- Keeps chips off the left-hand table guide of a small CNC mill.
- Datum: x inward from the left posts' inner faces, y from the machine's front, z from the bench (mm).
- Posts to hang it on: y 0 to 94 and 282 to 371.
- Guide: y 48 to 348, under the table; its blocks reach x 53.5.
- The table's top is at z 66 and slides front to back with the work on it.
- A gantry between the posts, y 109 to 267, sinks to z 123.
- The spindle's nose is 19 across. Its axis comes as far left as x 41 at y 198, and its end down to z 85.
- Work may stand higher than the curtain's lower edge and must pass without jamming.
- It should come off by hand for cleaning.
- One needed.

Chips must be turned back onto the table, yet the gantry, the spindle and the work all pass through the same space. A thin flexible sheet can be cut round the first two and pushed aside by the third. PET film, 0.3 mm thick, does this.

A 12 mm band is taped to the posts from z 160 down, and peels off. Below it the film is bent hot to 35 degrees from upright. The 93 mm skirt ends at x 54.5, just past the guide blocks, and 3 mm above the table.

Between the posts the film is cut away to z 120, so the gantry clears it by 3 mm at its lowest. A notch, 40 mm wide at its top, lets the spindle's nose through. Its sides are cut back 52 mm at 45 degrees, right up to its top, so that moving work lifts the skirt and does not catch it. A cut-back of 25 mm holds only up to z 89, 23 mm above the table: taller work that reaches left of x 40 meets upright edges and can jam. The full cut-back serves work up to z 120. Its price is a notch 144 mm wide at the hem, against 90 mm, which lets more chips through.

One miss remains: work above z 120 that reaches left of x 19 meets the upright sides of the gantry's opening and can jam. The lead engineer must choose whether such work is kept right of x 19 or run with the curtain off. Laser cutting gives the whole outline in one pass.

The part in build123d (millimetres):

```python
"""Chip curtain. A band taped to the left posts, and a skirt that slopes in over the table. Here z starts at the band's top edge, 160 above the bench."""

import math
from build123d import *

SPINDLE_Y = 198
SHEET_T = 0.3
CURTAIN_BAND = 12
CURTAIN_SLOPE = 93
CURTAIN_ANGLE = 35
CURTAIN_R = 5
CURTAIN_Y, CURTAIN_TOE_Y = (48, 345), 27
CURTAIN_WINDOW = (104, 272, 31)  # the gantry sinks through it: from, to, length down the slope
CURTAIN_NOTCH = (SPINDLE_Y - 20, SPINDLE_Y + 20, 41)  # the spindle's way at the left end of X: from, to, start down the slope
CURTAIN_FLARE = CURTAIN_SLOPE - CURTAIN_NOTCH[2]  # the notch's sides are cut back at 45 degrees up to its top, so that the work lifts the skirt


def curtain_hem():
    """The skirt's lower edge from front to rear: y, and the length down the slope."""
    start, end, top = CURTAIN_NOTCH
    side = [(CURTAIN_FLARE, CURTAIN_SLOPE), (0, top)]
    return [(CURTAIN_TOE_Y, CURTAIN_SLOPE), *[(start - out, down) for out, down in side], *[(end + out, down) for out, down in reversed(side)], (CURTAIN_Y[1], CURTAIN_SLOPE)]


tilt = math.radians(CURTAIN_ANGLE)
slope = Plane(origin=(CURTAIN_R + SHEET_T - CURTAIN_R * math.cos(tilt), 0, -CURTAIN_BAND - CURTAIN_R * math.sin(tilt)), x_dir=(0, 1, 0), z_dir=(math.cos(tilt), 0, math.sin(tilt)))
start, end, window = CURTAIN_WINDOW
with BuildPart() as part:
    for y0, y1 in ((CURTAIN_Y[0], start), (end, CURTAIN_Y[1])):
        with Locations((0, y0, -CURTAIN_BAND)):
            Box(SHEET_T, y1 - y0, CURTAIN_BAND, align=Align.MIN)
        with BuildSketch(Plane.XY.offset(-CURTAIN_BAND)):
            with Locations((0, y0)):
                Rectangle(SHEET_T, y1 - y0, align=Align.MIN)
        revolve(axis=Axis((CURTAIN_R + SHEET_T, 0, -CURTAIN_BAND), (0, -1, 0)), revolution_arc=CURTAIN_ANGLE)
    with BuildSketch(slope):
        Polygon((CURTAIN_Y[0], 0), *[(y, -down) for y, down in curtain_hem()], (CURTAIN_Y[1], 0), (end, 0), (end, -window), (start, -window), (start, 0), align=None)
    extrude(amount=-SHEET_T)

result = part.part
```
